The thin rear cover of a robot's drum needs something at its top edge by which the deck can hold it. Radii are from the drum's axis, angles from the middle of the rear.
- The cover is ABS, 2 thick, with an inside radius of 277, and spans 89.8 degrees to each side.
- The deck's underside lies directly above, 4.76 below the top edge of the cover, which reaches up round the deck. Three countersunk 3.5 mm wood screws come down through it at radius 265, at −56, 0 and 56 degrees, and reach 7.4 below it.
- Two posts under the deck reach out to radius 254.2, at 60 degrees to each side.
- The cover comes off at each battery change, so the screws are driven again and again.
- Ten a year; the load is the cover's own weight and the odd knock.

This is a flat arc that stiffens the cover's edge and gives the screws something to bite. I mill it on a router from 8 mm ABS sheet, the same plastic as the cover, so the two bond well. It must not go on a laser: ABS this thick melts and chars, can catch fire and gives off toxic fumes. No bending is needed, since the curve lies in the sheet's plane.

- The outside radius is 276.95, which leaves 0.05 for the glue.
- The inside radius is 257, so the arc passes the posts with 2.8 to spare and is still 20 wide.
- It runs 87.8 degrees to each side, 2 short of the cover's ends.
- The 8 mm thickness takes the full 7.4 of each screw. The three pilot holes are 2.8 mm, drilled through at radius 265, with about 10.5 mm of plastic outside them and 6.6 inside.

The part in CadQuery (millimetres):

```python
"""Rear rib."""

import math
import cadquery as cq


def polar(radius, angle):
    return radius * math.cos(math.radians(angle)), radius * math.sin(math.radians(angle))


SKIN_R = 277
SKIN_HALF = 89.8  # half the angle that the cover spans
RIB_W, RIB_T, RIB_SHORT = 20, 8, 2
DECK_SCREW_R = SKIN_R - RIB_W / 2 - 2
REAR_RIB_SCREWS = (-56, 0, 56)


def arc_of(inner, width, half, low, high):
    """A wall that stands so many degrees to each side of +x."""
    outer = inner + width
    return (
        cq.Workplane("XY", origin=(0, 0, low))
        .moveTo(*polar(inner, -half))
        .lineTo(*polar(outer, -half))
        .threePointArc((outer, 0), polar(outer, half))
        .lineTo(*polar(inner, half))
        .threePointArc((inner, 0), polar(inner, -half))
        .close()
        .extrude(high - low)
    )


screws = REAR_RIB_SCREWS

rib = (
    arc_of(SKIN_R - RIB_W, RIB_W - 0.05, SKIN_HALF - RIB_SHORT, 0, RIB_T)
    .faces(">Z")
    .workplane(origin=(0, 0, 0))
    .pushPoints([polar(DECK_SCREW_R, a) for a in screws])
    .hole(2.8)
)

result = rib
```
